In a drone's hub, a 20 x 20 mm arm lies in a fixed saddle, and this part presses it home. It fills the space between the saddle and the belly plate, 10.5 mm high. From the hub's centre, the arm's near face is 7.4 mm from that plate at radius 118 mm and only 3.1 mm at 77 mm. Two M3 screws come through the saddle at radius 97.5 mm, 14.5 mm to either side of the centre line, end 2 mm short of the plate and pull 420 N each; they are retightened in service. Hexagonal posts, 5 mm across flats, pass at radius 111 mm on both sides and, on most arms, at 84 mm on one, equally far off the centre line. Opposite the single post the plate has a 3.4 mm hole for location. Thrust adds 5.4 N m to the clamp. It is used outdoors, at 1,200 a year.

The cap is moulded in PA6-GF30, 41 x 38 mm and 10 mm high, which leaves a 0.5 mm slit to the saddle for the screws to draw on. Its seat slopes with the arm, and its sides reach 2.6 to 6.9 mm down the tube.

Repeated tightening would wear threads in nylon, so each screw gets an 8 mm brass insert in a 4 mm hole. The inserts go in from the plate's side, so the screws pull them deeper into the cap and not out of it.

The pockets beside the inserts leave 2 mm of wall round them. Three more behind the seat, 2.5 to 4.5 mm deep, even out the thickness, and the ribs between them carry the clamp across the tube. The inner part of the roof, 3 to 5 mm thick, stays solid. One 3.1 mm pip locates the cap in the plate.

The model, in FreeCAD:

```python
"""Saddle cap."""

import FreeCAD as App
import Part
from FreeCAD import Vector
from math import cos, hypot, pi, radians, sin, tan

DIHEDRAL = 6  # the arms rise toward their tips in flight
RIM_R = 118  # centre to the end of a plate's lobe
HUB_GAP = 35
M3_CLEAR = 3.4
POST_AF = 5
POST_LEAD = 0.3
INSERT_D = 4
TUBE = 20  # the square arm; its seat is drawn for sharp corners
LOBE_W = 38
SADDLE_BOLT_R = (84, 111)
SADDLE_BOLT_SPAN = 29
SADDLE_L, SADDLE_R = 41, 1.5
SEAT_W, SEAT_LEAD = TUBE + 0.3, 0.5
CAP_H = 10
CLAMP_R = RIM_R - SADDLE_L / 2
POST_SEAT = POST_AF + 0.2
PIP_D = M3_CLEAR - 0.3
PIP_H = 1.6
WALL, RIB, DRAFT = 2, 1.2, 1
END_CELL, FLANK_CELL, CELL_R, FLOOR_R = 9, 4.4, 1, 0.5
MID_CELL = SADDLE_L - 2 * (WALL + END_CELL + RIB)
CELL_ROWS = ((RIM_R - SADDLE_L + WALL + END_CELL / 2, END_CELL), (CLAMP_R, MID_CELL),  # radius and length, from the root outward
             (RIM_R - WALL - END_CELL / 2, END_CELL))
BOSS_CELL = (MID_CELL - INSERT_D) / 2 - WALL
BOSS_ROWS = tuple((CLAMP_R + side * (MID_CELL - BOSS_CELL) / 2, BOSS_CELL) for side in (-1, 1))  # beside the cap's inserts
ROOF_ROWS = ((CLAMP_R, BOSS_CELL), BOSS_ROWS[1], CELL_ROWS[2])  # ribs between them carry the clamp across the tube
ROOF_CELLS = (2.5, 3.5, 4.5)
SADDLE_HOLES = [(r, side * SADDLE_BOLT_SPAN / 2) for r in SADDLE_BOLT_R for side in (-1, 1)]
THIRD_POST, CAP_PIP, *RIM_POSTS = SADDLE_HOLES
CLAMP_HOLES = [(CLAMP_R, side * SADDLE_BOLT_SPAN / 2) for side in (-1, 1)]


def rounded_rectangle(length, width, radius, z):
    """A wire centred on the z axis."""
    x, y = length / 2 - radius, width / 2 - radius
    corners = ((x, y), (-x, y), (-x, -y), (x, -y))
    arcs = [Part.makeCircle(radius, Vector(cx, cy, z), Vector(0, 0, 1), 90 * i, 90 * i + 90)
            for i, (cx, cy) in enumerate(corners)]
    edges = []
    for arc, following in zip(arcs, arcs[1:] + arcs[:1]):
        edges += [arc, Part.makeLine(arc.Vertexes[-1].Point, following.Vertexes[0].Point)]
    return Part.Wire(edges)


def tapered_block(length, width, radius, height, angle):
    """A rounded block standing on z = 0, narrowing upward."""
    inset = height * tan(radians(angle))
    return Part.makeLoft([rounded_rectangle(length, width, radius, 0),
                          rounded_rectangle(length - 2 * inset, width - 2 * inset, radius - inset, height)],
                         True, True)


def hexagon(across, x, y, z):
    """A wire with a corner on +x, sized across its flats."""
    r = across / 2 / cos(pi / 6)
    points = [Vector(x + r * cos(i * pi / 3), y + r * sin(i * pi / 3), z) for i in range(6)]
    return Part.makePolygon(points + points[:1])


def cell(length, width, depth):
    """A drafted pocket with a rounded floor, open at z = 0."""
    pocket = tapered_block(length, width, CELL_R, depth, DRAFT / 2)
    return pocket.makeFillet(FLOOR_R, [e for e in pocket.Edges if e.CenterOfMass.z > depth - 0.01])


def pin(across, high):
    """A drafted peg or pip with a lead-in, standing on z = 0."""
    stud = Part.makeCone(across / 2, across / 2 - high * tan(radians(DRAFT / 2)), high)
    return stud.makeChamfer(SEAT_LEAD, [e for e in stud.Edges if e.CenterOfMass.z > high - 0.01])


def clamp_block(height, way, rows):
    """The outside of a saddle (way 1) or cap (way -1), rising from its plate at z = 0. x is the hub's radius."""
    cells = [(x, side * SADDLE_BOLT_SPAN / 2, length) for x, length in rows for side in (-1, 1)]
    cells.append((CELL_ROWS[0][0], way * CAP_PIP[1], END_CELL))
    pockets = [(x, y, cell(length, FLANK_CELL, height - WALL)) for x, y, length in cells]
    posts = [(x, way * y) for x, y in (THIRD_POST, *RIM_POSTS)]
    block = tapered_block(SADDLE_L, LOBE_W, SADDLE_R, height, DRAFT).translated(Vector(CLAMP_R, 0, 0))

    # Sloping seat for the 20 x 20 tube
    top = SEAT_W / 2 + HUB_GAP * tan(radians(DRAFT))
    start = -2 * SADDLE_L
    profile = Part.makePolygon([
        Vector(start, -SEAT_W / 2, -TUBE / 2),
        Vector(start, SEAT_W / 2, -TUBE / 2),
        Vector(start, top, HUB_GAP - TUBE / 2),
        Vector(start, -top, HUB_GAP - TUBE / 2),
        Vector(start, -SEAT_W / 2, -TUBE / 2),
    ])
    seat = Part.Face(profile).extrude(Vector(4 * SADDLE_L, 0, 0))
    seat.Placement = App.Placement(Vector(RIM_R, 0, HUB_GAP / 2),
                                   App.Rotation(Vector(0, 1, 0), way * DIHEDRAL))
    block = block.cut(seat).removeSplitter()
    mouth = [e for e in block.Edges
             if e.CenterOfMass.z > height - 0.01 and abs(e.CenterOfMass.y) < SEAT_W / 2 + 0.5]
    block = block.makeChamfer(SEAT_LEAD, mouth)

    # Hexagon bores keep the posts from turning, and widen toward the slit
    wide = POST_SEAT + 2 * height * tan(radians(DRAFT / 2))
    for x, y in posts:
        bore = Part.makeLoft([hexagon(POST_SEAT, x, y, 0), hexagon(wide, x, y, height)], True, True)
        block = block.cut(bore)
    rims = [e for e in block.Edges if e.CenterOfMass.z > height - 0.01
            and any(hypot(e.CenterOfMass.x - x, e.CenterOfMass.y - y) < wide / 2 + 0.1 for x, y in posts)]
    block = block.makeChamfer(POST_LEAD, rims)

    # The rest of the flanks is cored from the slit
    for x, y, pocket in pockets:
        block = block.cut(pocket.rotated(Vector(0, 0, 0), Vector(1, 0, 0), 180).translated(Vector(x, y, height)))
    return block


def cap_block():
    return clamp_block(CAP_H, -1, BOSS_ROWS)


block = cap_block()
rows = ROOF_ROWS
depths = ROOF_CELLS
hole = INSERT_D
depth = CAP_H
pips = [(CAP_PIP[0], -CAP_PIP[1])]

cells = [(x, cell(length, SEAT_W, deep)) for (x, length), deep in zip(rows, depths)]
pip = pin(PIP_D, PIP_H)
half = block
for x, pocket in cells:
    half = half.cut(pocket.translated(Vector(x, 0, 0)))
for x, y in CLAMP_HOLES:
    half = half.cut(Part.makeCone(hole / 2, hole / 2 - depth * tan(radians(DRAFT / 2)), depth, Vector(x, y, 0)))
for x, y in pips:
    half = half.fuse(pip.rotated(Vector(0, 0, 0), Vector(1, 0, 0), 180).translated(Vector(x, y, 0)))

result = half.removeSplitter()
Part.show(result)
```
